Design the ground plate for a steel track chain of 101.6 mm pitch, two chains of 44 links to a machine, 7,040 plates a year. Each link offers two flat pads, from 18.5 to 44 mm either side of the chain's middle and 24 mm outside its pin line. Each has an M12 thread 31 mm from the middle and 8 mm ahead of the link's centre in its running direction. The machine weighs 34 kN, stands on 1.65 m of each track and may press on the soil with 40 kPa at most. It climbs 55° banks, so the plate must bite. On rock, one track's 17 kN can land on a single corner.

Width follows from the soil: 34 / (2 × 1.65 × 40) = 0.26 m is the least, and I take 300 mm. The plate is 94 mm long, which leaves 7.6 mm between neighbours on the flat.

Instead of welding a bar on, I fold the rear edge of an 8 mm plate outward into a lip that stands 30 mm proud. No weld can crack there, and no rolling or forging tool is needed. The inner fold radius is 18 mm, wide enough for 42CrMo4, which is hardened after folding to about 44 HRC.

Two shallow notches, 6 mm deep with 20 mm root radii, leave three cleats that bite first. The middle one is 144 mm wide and spans the chain, where bending peaks. With 17 kN on an outer cleat I estimate 660 MPa in the lip, to be tested. Two 13.5 mm holes take the M12 bolts.

CAD program (FreeCAD, mm):

```python
"""Shoe. A plate with its rear edge folded out as the grouser, which has three cleats."""

import math
import FreeCAD as App
import Part
from FreeCAD import Vector


def grid(xs, ys):
    return [(x, y) for y in ys for x in xs]


T8 = 7.94
FOLD_R = {T8: 18}
SIDES = (-1, 1)
CLEAR = {12: 13.5}
LINK_R = 24
PIN_Z = 62
SHOE_W, SHOE_L, SHOE_T, GROUSER_H, SHOE_BOLTS = 300, 94, T8, 32, grid([-8], (-31, 31))
SHOE_NOTCH = (72, 118, 16, 20)  # from and to, its flank and its root radius: the middle cleat spans the chain, where the bending peaks
UP = Vector(0, 0, 1)


def folded(x, low, high, width, thickness):
    """Sheet with its edge at x folded up, drawn in the side view and extruded across its width."""
    inner = FOLD_R[thickness]
    outer = inner + thickness
    cx, cz = x - outer, low + outer

    def at(px, pz):
        return Vector(px, -width / 2, pz)

    def bend(radius):
        """The point halfway round the fold."""
        return at(cx + radius * math.cos(math.pi / 4), cz - radius * math.sin(math.pi / 4))

    edges = [
        Part.LineSegment(at(-x, low), at(cx, low)),
        Part.Arc(at(cx, low), bend(outer), at(x, cz)),
        Part.LineSegment(at(x, cz), at(x, high)),
        Part.LineSegment(at(x, high), at(x - thickness, high)),
        Part.LineSegment(at(x - thickness, high), at(x - thickness, cz)),
        Part.Arc(at(x - thickness, cz), bend(inner), at(cx, low + thickness)),
        Part.LineSegment(at(cx, low + thickness), at(-x, low + thickness)),
        Part.LineSegment(at(-x, low + thickness), at(-x, low)),
    ]
    wire = Part.Wire([e.toShape() for e in edges])
    return Part.Face(wire).extrude(Vector(0, width, 0))


x, low, (near, far, flank, root) = SHOE_L / 2, LINK_R + GROUSER_H, SHOE_NOTCH
part = folded(x, LINK_R, PIN_Z, SHOE_W, SHOE_T)

cutters = []
for s in SIDES:
    points = [(s * near, PIN_Z), (s * (near + flank), low), (s * (far - flank), low), (s * far, PIN_Z)]
    wire = Part.makePolygon([Vector(x, y, z) for y, z in points + points[:1]])
    notch = Part.Face(wire).extrude(Vector(-SHOE_T, 0, 0))
    roots = [e for e in notch.Edges
             if abs(e.CenterOfMass.z - low) < 1e-3 and abs(e.Length - SHOE_T) < 1e-3]
    cutters.append(notch.makeFillet(root, roots))
for px, py in SHOE_BOLTS:
    cutters.append(Part.makeCylinder(CLEAR[12] / 2, SHOE_T, Vector(px, py, LINK_R), UP))

for cutter in cutters:
    part = part.cut(cutter)

result = part.removeSplitter()
Part.show(result)
```
